Two identical pieces close the magnetic path of a push-pull transformer, meeting at the middle of its coil. The secondary has 9 turns a half and gives up to 30 V at 50 kHz; keep the peak flux under 0.2 T.

Measure from the coil's axis and its mid-plane. The coil former has a round bore, 13 mm at its narrowest. Its cheeks are 28.9 mm across and reach 14.1 mm either side of the mid-plane. Below the axis, supports on the former carry the core at 6.25 mm down, and the windings' ends need the space beneath. The former's pin rails end 19.95 mm from the mid-plane. The transformer runs at about 100 °C. Quantity: 40,000 a year.

At 50 kHz solid metal would overheat from eddy currents, so this is MnZn ferrite, pressed along its legs and fired. The faces that meet are ground, because any gap there lowers the inductance.

The centre leg is round, 12.48 mm, to suit the bore; its area is 122 mm². Peak flux is 30 / (4 x 50,000 x 9 x 122 mm²) = 0.14 T. The two outer legs together have about the same area, so the flux density stays even.

These are the sizes of an ETD 39 half, a standard form. The window is 30.1 mm across and 14.6 deep, which clears the cheeks by 0.6 and 0.5 mm. The block is 39.1 wide, 12.5 thick and 19.8 long, so it rests on the supports and ends within the rails. Being only as thick as the leg, it leaves the coil open above and below, where the wires leave.

The part in CadQuery (millimetres):

```python
"""Core half. ETD 39: the legs point to +x and meet the other half at x = 0."""

import cadquery as cq

CORE_W, CORE_H, CORE_LEG, CORE_WINDOW, CORE_DEPTH = 39.1, 19.8, 12.5, 30.1, 14.6
stock = 0

window = (
    cq.Workplane("YZ")
    .workplane(offset=-CORE_DEPTH)
    .circle(CORE_WINDOW / 2)
    .circle(CORE_LEG / 2 - 0.01)
    .extrude(CORE_H)
)

result = (
    cq.Workplane("YZ")
    .workplane(offset=-CORE_H)
    .rect(CORE_W, CORE_LEG)
    .extrude(CORE_H + stock)
    .edges("|X")
    .fillet(0.8)
    .cut(window)
)
```
